Behind the gear case of our robot's elbow is an open space full of motor plugs and cables. It needs a guard that also holds the customer's connections. Sealing is done elsewhere.

Datum is the J3 axis, x forward, z up. The guard sits on the elbow's left wall, on two M5 threads at x ±21, z 64. A motor flange reaches up to z 45, and the casing's wall begins at x 42. The space to cover on top and high up behind is 80 mm wide, running to the right from that wall.

The harness enters from the left through a grommet that needs a Ø30 hole at x −24, z 114. The customer gets a socket with an M20 body (27 mm hexagon) and an air union with an M12 thread (17 mm hexagon), both reachable from above and behind. Allow for a 50 N push on either. 1,500 a year.

One sheet can guard the side, the top and the upper part of the back. A flat web stands against the left wall, from z 50 to 176, with the grommet hole and two screw holes. Two flaps fold to the right from its upper edges and reach 80 mm: one level, one sloping at 45°. The slope faces up and back, so that is where socket and union go.

They sit 27 and 58 mm from the web's seat, which leaves over 5 mm between their hexagons. The holes are Ø20.5 and Ø12.5.

The flaps are held only by their bends. A 50 N push at the union gives 50 × 58 / (54.6 × 3² / 6) = 35 MPa there in 3 mm sheet, so plugging in a hose won't bend it. Each flap stops 1 mm short of its edge's ends, which keeps the two bends from running into each other.

It is laser-cut DC01, bent twice, tumbled because cables touch it, and painted.

The model, in FreeCAD:

```python
"""Elbow cable cover, drawn lying on its web: x runs forward and y up from the J3 axis, z to the right from the wall."""

import math
import FreeCAD as App
import Part
from FreeCAD import Vector

UP = Vector(0, 0, 1)
CLEAR = {3: 3.4, 4: 4.5, 5: 5.5, 6: 6.6, 8: 9, 10: 11, 12: 13.5, 16: 18}

J3_MOTOR_Y = 40
J3_CASE_Y = 74
ELBOW_COVER = [(38, 50), (38, 176), (-30, 176), (-70, 136), (-70, 50)]
ELBOW_COVER_W = 80
ELBOW_COVER_T = 3
GROMMET_AT = (-24, J3_MOTOR_Y, 114)
ELBOW_COVER_THREADS = [(x, J3_CASE_Y, 64) for x in (-21, 21)]

ELBOW_FLAPS = [(Vector(*ELBOW_COVER[k]), Vector(*ELBOW_COVER[k + 1])) for k in (1, 2)]
FLAP_GAP = 1
GROMMET_HOLE = 30
FLAP_HOLES = [(27, 20.5), (58, 12.5)]  # tool socket and air union on the slanted flap: height, diameter


def elbow_cover_web():
    """The flat side of the elbow cover; the flaps' bends start at its two upper edges."""
    corners = [Vector(*p) for p in ELBOW_COVER]
    web = Part.Face(Part.makePolygon(corners + corners[:1])).extrude(UP * ELBOW_COVER_T)
    holes = [(GROMMET_AT, GROMMET_HOLE)] + [(p, CLEAR[5]) for p in ELBOW_COVER_THREADS]
    for p, d in holes:
        x, y = p[::2]
        web = web.cut(Part.makeCylinder(d / 2, ELBOW_COVER_T + 2, Vector(x, y, -1)))
    return web


def elbow_flap(a, b):
    """A flap with its bend, along the web's edge from a to b."""
    t = ELBOW_COVER_T
    along = (b - a).normalize()
    out = along.cross(UP)
    start = b - along * FLAP_GAP

    def at(x, z):
        return start + out * x + UP * z

    c = math.sqrt(0.5)
    outer_bend = Part.Arc(at(0, 0), at(2 * t * c, 2 * t * (1 - c)), at(2 * t, 2 * t))
    inner_bend = Part.Arc(at(t, 2 * t), at(t * c, 2 * t - t * c), at(0, t))
    section = Part.Wire([
        Part.makeLine(at(-1, 0), at(0, 0)),
        outer_bend.toShape(),
        Part.makeLine(at(2 * t, 2 * t), at(2 * t, ELBOW_COVER_W)),
        Part.makeLine(at(2 * t, ELBOW_COVER_W), at(t, ELBOW_COVER_W)),
        Part.makeLine(at(t, ELBOW_COVER_W), at(t, 2 * t)),
        inner_bend.toShape(),
        Part.makeLine(at(0, t), at(-1, t)),
        Part.makeLine(at(-1, t), at(-1, 0)),
    ])
    return Part.Face(section).extrude(along * (2 * FLAP_GAP - (b - a).Length))


def flap_spot(height):
    """A point on the outside of the slanted flap, and the way that it looks."""
    a, b = ELBOW_FLAPS[1]
    out = (b - a).normalize().cross(UP)
    return (a + b) * 0.5 + out * (2 * ELBOW_COVER_T) + UP * height, out


cover = elbow_cover_web().multiFuse([elbow_flap(a, b) for a, b in ELBOW_FLAPS]).removeSplitter()
for height, d in FLAP_HOLES:
    at, out = flap_spot(height)
    cover = cover.cut(Part.makeCylinder(d / 2, ELBOW_COVER_T + 2, at + out, out * -1))

result = cover
Part.show(result)
```
